- Encloses the arc of a 24 kV gas breaker. The arc heats about 0.4 litre of gas to an estimated 7 bar; at current zero this blows back through a nozzle.
- Datum: the chamber's lower rim, heights upwards, on the axis of a 20 mm contact rod.
- Below, a floor plug of 89.8 mm is bonded in. Its inner face is at +8.
- The nozzle has a 20.5 mm throat and snaps into a 40 mm hole between +73 and +81.
- A rod guide of 43.8 mm rests on a step at +146. Above it the metal pole head, with a 43.8 mm spigot, is bonded on at +190.
- Gas passing the nozzle upwards must leave to the rear, below the guide.
- Phases stand 107 mm apart. From +85 up, a live connection in front limits the radius to 28 mm.
- It insulates the open contacts, 125 kV impulse. SF6 arc products attack glass and quartz.
- 3,000 a year.

The chamber is pressure vessel and insulator at once, so I cast it in epoxy under pressure. The filler is alumina, because the arc's fluorides would eat quartz.

The lower part is 100 mm across, the most that the phase pitch allows with 7 mm to spare. Its bore of 90 mm and height of 65 mm above the floor give π × 45² × 65 = 0.41 litre, before nozzle and contacts take their share. The wall is 5 mm thick: 0.7 × 45/5 = 6.3 MPa. The roof is 8 mm thick; taken as a plate clamped at its rim it sees 0.75 × 0.7 × (45/8)² = 17 MPa.

Above, a neck of 52 mm passes behind the live connection. It has one 30 mm vent to the rear. A 22 mm one, with 380 mm² against the throat's 330, would be too little: the two lie in series, and the vent would throttle the flow. SF6 passes the throat freely only while the neck stays below 0.59 of the chamber's absolute pressure, which takes 330/0.59 = 560 mm² of vent. The 707 mm² of the 30 mm vent also allow for the jet's contraction, and its edge stays 7 mm below the guide.

Inside the neck the bore widens upwards from 40 to 42 and 44 mm. This makes the nozzle's catch and the guide's step, and one slide can be drawn out upwards. Another forms the volume from below. The resin shrinks onto both slides, and parallel bores would grip them, so each bore has a draft of 0.25° a side, wider towards its mouth. The vent has the same. The volume has its 90 mm at +14, where the plug's collar ends, so the glue round the plug keeps at least 0.1 mm a side. From there it narrows to 89.5 mm under the roof, so the wall above the plug is nowhere under 5 mm. The neck's bores have their size at their lower ends, so that nozzle and guide go in, and widen upwards. The guide's step is still 0.7 mm wide, and the neck's wall 3.8 mm thick at its top. Round the head's spigot this leaves a glue gap of 0.3 mm a side, which takes a filled epoxy, and a mandrel to centre the head.

The part in FreeCAD (millimetres):

```python
"""Arc chamber. The breaker's expansion volume. The arc fills it to some 7 bar, and at current zero it blows back through arc ring and nozzle. The neck vents to the rear, along +y. The lower rim lies at z = 576."""

import math
import FreeCAD as App
import Part
from FreeCAD import Vector

TUBE_BORE = 44
HEAD_Z = 766
CHAMBER_D = 100
CHAMBER_BORE = 90
CHAMBER_FOOT = 576
CHAMBER_TOP = 657
CHAMBER_END_T, CHAMBER_RIM = 8, 14  # the floor plug's collar ends at CHAMBER_RIM above the foot
CHAMBER_NECK, VENT_D, VENT_Z, ROD_GUIDE_Z = 52, 30, 700, 722
NOZZLE_SEAT = 40
DRAFT = math.tan(math.radians(0.25))  # a side, in every bore: the resin shrinks onto the slides


def outline(corners):
    """A face in the XZ plane through corners (a, b) or (a, b, radius)."""
    points, runs = [Vector(c[0], 0, c[1]) for c in corners], []
    for k, corner in enumerate(corners):
        here = points[k]
        if len(corner) < 3 or not corner[2]:
            runs.append([here])
            continue
        back, on = (points[k - 1] - here).normalize(), (points[(k + 1) % len(points)] - here).normalize()
        half, radius = back.getAngle(on) / 2, corner[2]
        reach = radius / math.tan(half)
        runs.append([here + back * reach, here + (back + on).normalize() * (radius / math.sin(half) - radius), here + on * reach])
    edges = []
    for run, after in zip(runs, runs[1:] + runs[:1]):
        if len(run) == 3:
            edges.append(Part.Arc(*run).toShape())
        edges.append(Part.LineSegment(run[-1], after[0]).toShape())
    return Part.Face(Part.Wire(edges))


def spun(profile):
    """Revolves corners (radius, z) about z."""
    return outline(profile).revolve(Vector(0, 0, 0), Vector(0, 0, 1), 360)


bore, outside, neck, seat, roof, guide = CHAMBER_BORE / 2, CHAMBER_D / 2, CHAMBER_NECK / 2, NOZZLE_SEAT / 2, CHAMBER_TOP - CHAMBER_END_T, TUBE_BORE / 2
part = spun([(bore + CHAMBER_RIM * DRAFT, CHAMBER_FOOT), (outside, CHAMBER_FOOT, 1), (outside, CHAMBER_TOP, 10), (neck, CHAMBER_TOP, 3), (neck, HEAD_Z),
             (guide + (HEAD_Z - ROD_GUIDE_Z) * DRAFT, HEAD_Z), (guide, ROD_GUIDE_Z),
             (seat + 1 + (ROD_GUIDE_Z - CHAMBER_TOP) * DRAFT, ROD_GUIDE_Z), (seat + 1, CHAMBER_TOP), (seat + CHAMBER_END_T * DRAFT, CHAMBER_TOP), (seat, roof),
             (bore - (roof - CHAMBER_FOOT - CHAMBER_RIM) * DRAFT, roof, 6)])
vent = Part.makeCone(VENT_D / 2, VENT_D / 2 + CHAMBER_NECK * DRAFT, CHAMBER_NECK, Vector(0, 0, VENT_Z), Vector(0, 1, 0))

result = part.cut(vent)
Part.show(result)
```
